Two of these posts carry the rungs of an exhibition ladder that a robot climbs. The ladder is put up on site with hand tools. Six posts a year.

Datum: centre of the lower end; X toward the other post, Y toward the rear frame, Z up.
- Ten rungs at Z 278 to 3,248, every 330 mm. Each ends in a shoulder and a 21.8 mm spigot, 99.7 mm long, with an M10 thread in its end. A rung can bring 850 N and 230 Nm.
- Two long rails, 100 mm square, butt on the +X face at Z 83 and 3,450. Each has four M10 threads on a 50 mm square. Steel sleeves of 16 x 99.7 mm go round their bolts.
- Four side rails of the same section butt on the +Y face at Z 83, 1,208, 2,278 and 3,450. M10 button-head screws stand in their ends.
- A foot plate is held by four M10 screws on a 50 mm square, which reach 23 mm into the post.

Rails and foot are all joined on a 50 mm square, which a stock 100 x 100 T-slot profile already offers in its slots and screw ports. In 6063-T6 it needs only sawing, drilling and tapping. At 3,500 mm it ends flush with the top rail.

- Side rails: their screw heads slide along the slots. Holes of 8 mm in line with the screws let a hex key through to tighten them. This must be done before the long rails' sleeves and the rungs go in: the sleeves then block the holes at Z 83 and 3,450, and the spigot of the rung at Z 2,258 blocks the lower two of the side rail at Z 2,278. To tighten the screws at Z 83 and 3,450 again, sleeves must come out. The rung is held captive between the two posts, so for the two screws behind its spigot this whole side of the ladder must be unbolted and drawn off all ten rungs.
- Long rails: holes of 16.5 mm go right through for the sleeves, which keep the bolts from crushing the hollow section.
- Rungs: 22 mm holes in both outer walls. A rung's 230 Nm becomes 2.4 kN at each wall, 97 mm apart. With the rung's 850 N that is 3.2 kN on 22 x 3 mm, or 49 MPa, which the plain wall bears.
- Foot: the four ports are tapped M10, 27 mm deep.

The model, in FreeCAD:

```python
"""Front upright."""

import FreeCAD as App
import Part
from FreeCAD import Vector


def corners(x, y):
    return [(-x, -y), (x, -y), (x, y), (-x, y)]


CORE = {3: 2.5, 4: 3.3, 5: 4.2, 6: 5, 8: 6.8, 10: 8.5, 12: 10.2}  # tap drills
RUNG_PITCH = 330
FIRST_RUNG = 290
RUNGS = 10
RUNG_Z = [FIRST_RUNG + k * RUNG_PITCH for k in range(RUNGS)]
SECTION, SLOT_AT, SECTION_R, SLOT_W, SLOT_LIP, SECTION_WALL = 100, 25, 3, 10.2, 5, 3  # T-slot profile 100 x 100, slot 10
UPRIGHT_LENGTH = 3500
FOOT_T = 12
BASE_Z = 95
TOP_Z = FOOT_T + UPRIGHT_LENGTH - SECTION / 2
SIDE_RAIL_Z = (BASE_Z, 1220, 2290, TOP_Z)
FRONT_RAILS = (BASE_Z, TOP_Z)
FRAME_SCREW, FRAME_THREAD, KEY_HOLE = 10, 27, 8
SPIGOT_HOLE = 22
CRUSH_HOLE = 16.5


def polygon(points):
    vectors = [Vector(x, y, 0) for x, y in points]
    return Part.makePolygon(vectors + vectors[:1])


def quarters(points):
    return [[(x, y) for x, y in points],
            [(y, -x) for x, y in points],
            [(-x, -y) for x, y in points],
            [(-y, x) for x, y in points]]


def profile_section():
    """Outline, hollows and screw ports of the T-slot profile; the slots take nuts of series 10."""
    h, lip, wall = SECTION / 2, SECTION / 2 - SLOT_LIP, SECTION / 2 - SECTION_WALL
    flank = [(SLOT_W / 2, h), (SLOT_W / 2, lip), (10, lip), (10, lip - 4), (4, lip - 10)]
    slot = [*((-x, y) for x, y in flank), *flank[::-1]]
    hollow = [(-18, 18), (-18, 31), (-12, 38), (-12, wall), (12, wall), (12, 38), (18, 31)]
    outline = sum(quarters([(-h, h), *((x + at, y) for at in (-SLOT_AT, SLOT_AT) for x, y in slot)]), [])
    return outline, [sum(quarters(hollow), []), *quarters([(38, 38), (38, wall), (wall, wall), (wall, 38)])], corners(SLOT_AT, SLOT_AT)


def upright_holes(rails, rungs):
    """The side rails' screws sit in its slots, and are tightened through key holes. Long rails are bolted through it in sleeves, and the rungs' spigots go through it."""
    h, ports = SECTION / 2, corners(SLOT_AT, SLOT_AT)
    along_x, along_y = Vector(1, 0, 0), Vector(0, 1, 0)
    levels = (-SLOT_AT, SLOT_AT)
    return [
        [Part.makeCylinder(CRUSH_HOLE / 2, SECTION, Vector(-h, y, z + up - FOOT_T), along_x)
         for z in rails for y in levels for up in levels],
        [Part.makeCylinder(KEY_HOLE / 2, SECTION, Vector(x, -h, z + up - FOOT_T), along_y)
         for z in SIDE_RAIL_Z for x in levels for up in levels],
        [Part.makeCylinder(SPIGOT_HOLE / 2, SECTION, Vector(-h, 0, z - FOOT_T), along_x) for z in rungs],
        # threads in the screw ports
        [Part.makeCylinder(FRAME_SCREW / 2, FRAME_THREAD, Vector(x, y, 0)) for x, y in ports],
    ]


length = UPRIGHT_LENGTH
holes = upright_holes(FRONT_RAILS, RUNG_Z)

outline, hollows, ports = profile_section()
wires = [polygon(outline)]
wires += [polygon(hollow) for hollow in hollows]
wires += [Part.Wire(Part.makeCircle(CORE[FRAME_SCREW] / 2, Vector(x, y, 0))) for x, y in ports]
profile = Part.makeFace(wires, "Part::FaceMakerBullseye").extrude(Vector(0, 0, length))

# round the four outer corners
outer = [e for e in profile.Edges
         if abs(e.Length - length) < 1e-3
         and abs(abs(e.CenterOfMass.x) - SECTION / 2) < 1e-3
         and abs(abs(e.CenterOfMass.y) - SECTION / 2) < 1e-3]
profile = profile.makeFillet(SECTION_R, outer)

for group in holes:
    profile = profile.cut(group)

result = profile.removeSplitter()
Part.show(result)
```
